Please design the lower half of a tube clamp. The upper half belongs to a drone's motor housing, and together they hold it on a 45 mm carbon tube.

Take the tube's axis as height zero, and measure along it from the rotor's axis. The housing's clamping face is 70 mm wide, runs from 73 to 122 mm, and lies 1 mm above the tube's axis. Four M5 screws come down through it at 83 and 112 mm, 28.5 mm to either side, and end 14 mm below the axis. The tube has a 4.2 mm hole in its underside at 97 mm, for an M4 screw that stops it turning. Its wall is 2 mm thick, and an aluminium ferrule bonded inside, with the same hole, backs it along the whole clamp.

The rotor pulls up with 550 N at peak. It works outdoors in spray, and every gram on the arm counts. 1,600 a year.

Thrust tries to tip the housing about the clamp's far edge. The near pair of screws then carries 550 x 122 / 39 = 1.7 kN, under 0.9 kN each, which is easy for M5 in aluminium.

The section is the same all along, so I extrude it in 6061, saw it to 49 mm, drill, tap and anodise. No face needs milling: the extrusion already has the 45 mm half-round. The top lies at the tube's axis, 1 mm below the housing's face, and that gap lets the screws squeeze the tube.

The M5 threads are blind and 15.5 mm deep, which takes the screws' 14 mm. At the bottom 10 mm of metal gives the M4 screw a full thread. Beside it two triangular hollows, open at the sawn ends, save about 30 g. They leave some 3 mm of wall under the tube and 3 mm beside the screw holes. The lower corners are bevelled.

The part in FreeCAD (millimetres):

```python
"""Clamp cap."""

import math
import FreeCAD as App
import Part
from FreeCAD import Vector

TUBE_D = 45
HOUSING_LOW = -31
CLAMP_FROM = -122
CLAMP_TO = -73
CLAMP_HALF = 35
CLAMP_SCREWS = [(x, y) for x in (-112, -83) for y in (-28.5, 28.5)]
TWIST_SCREW_X = -97
CLAMP_THREAD = 15.5
SHEET = 2.5
PITCHES = {3: 0.5, 4: 0.7, 5: 0.8, 6: 1, 8: 1.25, 10: 1.5}
SIDES = (-1, 1)


def tan(degrees):
    return math.tan(math.radians(degrees))


FLOOR_LOW = HOUSING_LOW - SHEET


def tapped(d, depth):
    """A blind tapped hole down from z = 0, drilled three pitches deeper."""
    core, end = (d - PITCHES[d]) / 2, -depth - 3 * PITCHES[d]
    tip = core / tan(70)
    thread = Part.makeCylinder(d / 2, depth, Vector(0, 0, -depth))
    drill = Part.makeCylinder(core, -depth - end, Vector(0, 0, end))
    point = Part.makeCone(0, core, tip, Vector(0, 0, end - tip))
    return thread.multiFuse([drill, point])


def rounded(corners):
    """A face across the tube at CLAMP_FROM, from corners (y, z, radius)."""
    points = [Vector(CLAMP_FROM, y, z) for y, z, _ in corners]
    arcs = []
    for i, p in enumerate(points):
        radius = corners[i][2]
        u = (points[i - 1] - p).normalize()
        v = (points[(i + 1) % len(points)] - p).normalize()
        half = u.getAngle(v) / 2
        setback = radius / math.tan(half)
        middle = p + (u + v).normalize() * (radius / math.sin(half) - radius)
        arcs.append((p + u * setback, middle, p + v * setback))
    edges = []
    for i, (start, middle, end) in enumerate(arcs):
        edges.append(Part.Arc(start, middle, end).toShape())
        edges.append(Part.LineSegment(end, arcs[(i + 1) % len(arcs)][0]).toShape())
    return Part.Face(Part.Wire(edges))


def both_sides(points):
    return [*points, *[(-p[0], *p[1:]) for p in reversed(points)]]


length = Vector(CLAMP_TO - CLAMP_FROM, 0, 0)
body = rounded(both_sides([(CLAMP_HALF, 0, 0.5), (CLAMP_HALF, FLOOR_LOW + 7, 2), (CLAMP_HALF - 7, FLOOR_LOW + 1, 2)])).extrude(length)

cuts = [Part.makeCylinder(TUBE_D / 2, CLAMP_TO - CLAMP_FROM, Vector(CLAMP_FROM, 0, 0), Vector(1, 0, 0))]
for side in SIDES:
    pocket = [(side * y, z, 1.5) for y, z in ((7, FLOOR_LOW + 4.5), (23, FLOOR_LOW + 4.5), (23, FLOOR_LOW + 20))]
    cuts.append(rounded(pocket).extrude(length))
for x, y in CLAMP_SCREWS:
    cuts.append(tapped(5, CLAMP_THREAD).translated(Vector(x, y, 0)))
cuts.append(Part.makeCylinder(2, -FLOOR_LOW, Vector(TWIST_SCREW_X, 0, FLOOR_LOW)))

for tool in cuts:
    body = body.cut(tool)

result = body.removeSplitter()
Part.show(result)
```
